- Function: the two outer conductors of a three-layer moving contact arm in a 63 A relay. A flat 0.3 mm leaf lies between them. 400,000 a year.
- Datum: line of the fixing rivets, y toward the free end.
- Fixed end: two 2 mm rivets at x = ±2.7 on a copper bar 11.8 mm wide, whose edge is at y = 3.5.
- Contacts: two rivets with 2 mm shanks at x = ±3, y = 21.5, staked through all layers.
- Drive: a fork at y = 30 moves the end about 2 mm. The fork's web stands 3.4 mm to one side of the middle.
- The layers are fixed together at both ends, yet must bend easily: the drive can give about 5 N.
- Free height beyond the pack: 3 mm, from y = 5 to 14.
- Current: a third of 63 A. In a 4.5 kA fault peak both contacts must share the load and press independently.

The leaf has to be spring and conductor at once. High-conductivity beryllium copper does both, stamped from mill-hardened 0.3 mm strip and silver plated so that its joints don't oxidise.

It keeps the bar's 11.8 mm width for section. A 0.8 mm slit from y = 5 to the tip divides it into two fingers, so each contact finds its own seat and takes half the fault current. Together the fingers give 11 x 0.3 = 3.3 mm², or 6.4 A/mm² at a third of 63 A. Ahead of the fork the outline narrows to 6 mm.

Layers fixed at both ends can't slide, and would bend like one thick bar. A bow between y = 6.5 and 12.5, about 2.2 mm high, lets this leaf change its effective length against the flat one. Its three bends have 1 mm inside radii. The bow points away from the flat leaf, so one stamping serves both sides of the pack.

The part in FreeCAD (millimetres):

```python
"""Contact leaf. The two outer leaves bow away from the middle one, so that the pack bends freely though riveted at both ends.

The fixing rivets are at y = -14.5 here: add 14.5 to get y from their line.
"""

import FreeCAD as App
import Part
from FreeCAD import Vector
from math import radians, sin, tan

TERM_X = 11
TONGUE_W = 6.6
RELAY_X = 8.4
RELAY_L = 37
LEAF_T = 0.3
LEAF_R = 1
LEAF_ROOT = -11
LEAF_TIP = 17.8
LEAF_SLIT = 0.8
TAB_X = 14
TAB_W = 6
CONTACT_X = 7
CONTACT_PITCH = 6
CONTACT_SHANK = 2
BOW_X, BOW_L, BOW_ANGLE = -5, 6, 40
RIVET_D = 2
RIVETS = [(-2.7, -14.5), (2.7, -14.5)]
STRAP_W = 2 * (TERM_X + TONGUE_W / 2 - RELAY_X)
CONTACTS = [(s * CONTACT_PITCH / 2, CONTACT_X) for s in (-1, 1)]


def both_sides(half):
    """An outline from its right half."""
    return half + [(-x, y) for x, y in reversed(half)]


def rounded_face(points, radii):
    """A polygon with a radius for each corner; 0 leaves it sharp."""
    corners = []
    for i, (p, r) in enumerate(zip(points, radii)):
        if r == 0:
            corners.append((p, None, p))
            continue
        u = (points[i - 1] - p).normalize()
        v = (points[(i + 1) % len(points)] - p).normalize()
        half_angle = u.getAngle(v) / 2
        inward = (u + v).normalize()
        setback = r / tan(half_angle)
        corners.append((p + u * setback, p + inward * (r / sin(half_angle) - r), p + v * setback))
    edges = []
    for i, (start, middle, end) in enumerate(corners):
        edges.append(Part.LineSegment(corners[i - 1][2], start).toShape())
        if middle is not None:
            edges.append(Part.Arc(start, middle, end).toShape())
    return Part.Face(Part.Wire(edges))


def strap(points, thickness, radius, holes=()):
    """A flat stamping with rounded corners; holes are (x, y, d)."""
    blank = rounded_face([Vector(x, y, 0) for x, y in points], [radius] * len(points))
    part = blank.extrude(Vector(0, 0, thickness))
    for x, y, d in holes:
        part = part.cut(Part.makeCylinder(d / 2, thickness + 2, Vector(x, y, -1)))
    return part


def flat_leaf(thickness, stretch=0):
    """Two fingers, each with a contact: half the current gives a quarter of the force that blows it open. stretch is the length that a bow takes up."""
    half = [(STRAP_W / 2, -RELAY_L / 2 + 0.4 - stretch), (STRAP_W / 2, TAB_X - 2.5), (TAB_W / 2, TAB_X - 1), (TAB_W / 2, LEAF_TIP),
            (LEAF_SLIT / 2, LEAF_TIP), (LEAF_SLIT / 2, LEAF_ROOT + 1.5 - stretch)]
    holes = [*[(x, y - stretch, RIVET_D) for x, y in RIVETS], *[(*p, CONTACT_SHANK) for p in CONTACTS]]
    return strap(both_sides(half), thickness, 0.35, holes)


def bent(flat, thickness, *line, radius=LEAF_R):
    """A stamping bent along a line of (y, z) corners."""
    outline = flat(10).translated(Vector(0, 0, -5))
    middle = [Vector(-STRAP_W, y, z + thickness / 2) for y, z in line]
    normals = []
    for a, b in zip(middle, middle[1:]):
        d = (b - a).normalize()
        normals.append(Vector(0, -d.z, d.y))

    upper, lower, upper_radii, lower_radii = [], [], [], []
    for i, p in enumerate(middle):
        n1 = normals[max(i - 1, 0)]
        n2 = normals[min(i, len(normals) - 1)]
        offset = (n1 + n2) * (thickness / 2 / (1 + n1.dot(n2)))
        upper.append(p + offset)
        lower.append(p - offset)
        if i in (0, len(middle) - 1):
            upper_radii.append(0)
            lower_radii.append(0)
        elif n1.cross(n2).x > 0:  # bends upwards
            upper_radii.append(radius)
            lower_radii.append(radius + thickness)
        else:
            upper_radii.append(radius + thickness)
            lower_radii.append(radius)

    profile = rounded_face(lower + upper[::-1], lower_radii + upper_radii[::-1])
    return profile.extrude(Vector(2 * STRAP_W, 0, 0)).common(outline)


rise = BOW_L / 2 * tan(radians(BOW_ANGLE))

result = bent(flat_leaf, LEAF_T, (-RELAY_L, 0), (BOW_X - BOW_L / 2, 0), (BOW_X, rise), (BOW_X + BOW_L / 2, 0), (RELAY_L, 0))
Part.show(result)
```
